An operator stands in front of a compressor and reads its controller, which shares a recess in the upright front plate with the emergency stop. Design the recess.

- It closes a window 370 wide and 214 high in the 1.5 mm steel front plate. There is 110 mm of room behind.
- Controller: cut-out 166 × 96, bezel 180 × 110 on the face.
- Emergency stop: hole 22.5, backing plate Ø60, domed button Ø40, standing 31 off the face and 28 at its rim. It is struck with 30 N or more.
- People and trolleys pass close by, and must not knock the button.
- The space behind holds live terminals, so dust and splashes must stay out.
- Quantity: 600 a year, without press tools.

A face that leans back 18° can be read from above, and it makes its own recess. Its foot meets the window's lower edge, and its top lies 63 mm behind the plate.

The piece is one 1.5 mm DC01 blank, laser cut and folded. The sloping face is 370 wide at the foot and 295 at the top. Two cheeks and a hood bend forward from it to the window's edges. The narrower top splays the cheeks outward, which leaves room for a hand. Gaps at the corners give the welds a place, and all seams are welded shut against dust. Wide gaps can't be welded in 1.5 mm sheet, so the free edges of cheeks and hood follow their seams 0.5 mm off.

The folds end 16 mm from the foot, where the cheeks are under 6 mm high, and 4 mm from the upper corners. If the cheeks and the hood ended there too, the cheeks' front edges would lie up to 5 mm off the window's edge, and the corners between cheeks and hood would open to 6 mm. So each cheek runs on toward the foot as a tongue, slit free of the face. Its point ends 3 mm from the corner, where the opening is 1 mm wide. At the upper corners cheeks and hood run on in the same way.

A relief 1.5 mm wide parts the flat sheet from each end of a fold, and is filled by the weld. At the upper corners it starts 2.5 mm from the corner; at 6.5 mm, flat sheet would run 2.5 mm into the fold.

Both devices are centred 110 up the slope, the controller 40 left of the middle and the button 98 right. That leaves 18 mm between bezel and backing plate. Square to the face, the recess is 110 × tan 18° = 36 mm deep at the button's centre and 29 mm at its lower edge. The button is 31 and 28 high there, so it stays just behind the front plate.

The model, in build123d:

```python
"""Console. The sloping face of the recess; its two cheeks and its hood are bent forward to the edges of the front plate's window, and all seams are welded shut.
The model lies on its back: from the middle of the foot, x runs to the right, y up the slope and z out of the face, toward the operator."""

from math import atan2, cos, degrees, radians, sin, tan
from build123d import *

Z = Vector(0, 0, 1)
CUT = Mode.SUBTRACT
SIDES = (-1, 1)
PANEL_T = 1.5
RECESS_W = 370
RECESS_H = 214
RECESS_TOP_W = 295
CONSOLE_TILT = 18
CONTROLLER_AT, STOP_AT = (-40, 110), (98, 110)
CUTOUT_W = 166
CUTOUT_H = 96


def polar(r, angle, centre=(0, 0)):
    return (centre[0] + r * cos(radians(angle)), centre[1] + r * sin(radians(angle)))


def route(points, radii, close=False):
    """Straight runs through the points, with an arc of the given radius at each corner; a negative one is a chamfer."""
    points, ends, edges = [Vector(p) for p in points], [], []
    for k, (p, r) in enumerate(zip(points, radii)):
        if r:
            a, b = (points[k - 1] - p).normalized(), (points[(k + 1) % len(points)] - p).normalized()
            half = radians(a.get_angle(b)) / 2
            arc = (p + a * (r / tan(half)), p + (a + b).normalized() * (r / sin(half) - r), p + b * (r / tan(half)))
            ends.append(arc if r > 0 else (p - a * r, p - b * r))
        else:
            ends.append((p,))
    for here, onward in zip(ends, ends[1:] + ends[:1] * close):
        if len(here) > 1:
            edges.append(Edge.make_three_point_arc(*here) if len(here) == 3 else Edge.make_line(*here))
        if (onward[0] - here[-1]).length > 1e-6:
            edges.append(Edge.make_line(here[-1], onward[0]))
    return Wire(edges)


def outline(points):
    """A sketch through (u, v) or (u, v, corner radius)."""
    face = Face(route([p[:2] for p in points], [p[2] if len(p) > 2 else 0 for p in points], close=True))
    return face if face.normal_at().Z > 0 else -face


def span(us, vs, r=0):
    return outline([(us[0], vs[0], r), (us[1], vs[0], r), (us[1], vs[1], r), (us[0], vs[1], r)])


def oblong(w, h, r=0, at=(0, 0)):
    return span((at[0] - w / 2, at[0] + w / 2), (at[1] - h / 2, at[1] + h / 2), r)


def disc(d, at=(0, 0)):
    return Face(Wire.make_circle(d / 2, Plane((*at, 0))))


def sector(inner, outer, start, end, centre=(0, 0)):
    a, b = ([Vector(polar(r, t, centre)) for t in (start, (start + end) / 2, end)] for r in (outer, inner))
    return Face(Wire([Edge.make_three_point_arc(*a), Edge.make_line(a[2], b[2]), Edge.make_three_point_arc(*b[::-1]), Edge.make_line(b[0], a[0])]))


def prism(sketches, start, end, on=Plane.XY, mode=Mode.ADD, taper=0):
    """Extrudes a sketch, or several, from start to end along the plane's normal."""
    faces = [on.offset(start) * s for s in (sketches if isinstance(sketches, list) else [sketches])]
    extrude(Sketch(faces), abs(end - start), dir=on.z_dir * (1 if end > start else -1), taper=taper, mode=mode)


def holes(d, spots, start, end, on=Plane.XY):
    prism([disc(d, s) for s in spots], start, end, on, CUT)


def inset(corners, gap):
    """The corners of a convex outline, moved in so that every side lies back by the gap."""
    moved = []
    for k, p in enumerate(corners):
        a, b = (corners[k - 1] - p).normalized(), (corners[(k + 1) % len(corners)] - p).normalized()
        q = p + (a + b) * (gap / a.cross(b).length)
        moved.append((q.X, q.Y))
    return moved


slope, rise = RECESS_H * cos(radians(CONSOLE_TILT)), RECESS_H * sin(radians(CONSOLE_TILT))
foot_l, foot_r = (Vector(RECESS_W / 2 * s, 0) for s in SIDES)
top_l, top_r = (Vector(RECESS_TOP_W / 2 * s, slope) for s in SIDES)
brow_l, brow_r = (Vector(RECESS_W / 2 * s, slope, rise) for s in SIDES)
relief, tip, gap = 4, 16, 0.5  # where the folds end, from the upper corners and from the foot; how far the free edges keep off their seams, for the welds
wings = [(foot_r, top_r, [brow_r], tip, relief), (top_r, top_l, [brow_l, brow_r], relief, relief), (top_l, foot_l, [brow_l], relief, tip)]
with BuildPart() as console:
    prism(outline([(p.X, p.Y) for p in (foot_l, foot_r, top_r, top_l)]), -PANEL_T, 0)
    for start, end, brows, first, last in wings:
        edge, length = (end - start).normalized(), (end - start).length
        across = Plane(start, x_dir=edge.cross(Z), z_dir=-edge)
        far = across.to_local_coords(brows[0])
        angle = atan2(far.Y, far.X)
        setback = PANEL_T * tan(angle / 2)
        prism(span((-setback, 1), (-PANEL_T, 0)), PANEL_T - first, last - length - PANEL_T, across, CUT)
        prism(sector(PANEL_T, 2 * PANEL_T, -90, degrees(angle) - 90, (-setback, PANEL_T)), -first, last - length, across)
        wing = Plane(start, x_dir=edge, z_dir=edge.cross(brows[0] - start))
        near, away, *rim = inset([Vector(0, 0), Vector(length, 0), *(wing.to_local_coords(b) for b in brows)], gap)
        low, high = first - PANEL_T, length - last + PANEL_T  # beyond these the wing runs on as a tongue, slit free of the face
        prism(outline([near, (low, gap), (low, setback), (high, setback), (high, gap), away, *rim]), 0, PANEL_T, wing)
    prism(oblong(CUTOUT_W, CUTOUT_H, 2, CONTROLLER_AT), -PANEL_T, 0, mode=CUT)
    holes(22.5, [STOP_AT], -PANEL_T, 0)  # IEC 60947-5-1, 22 mm device

result = console.part
```
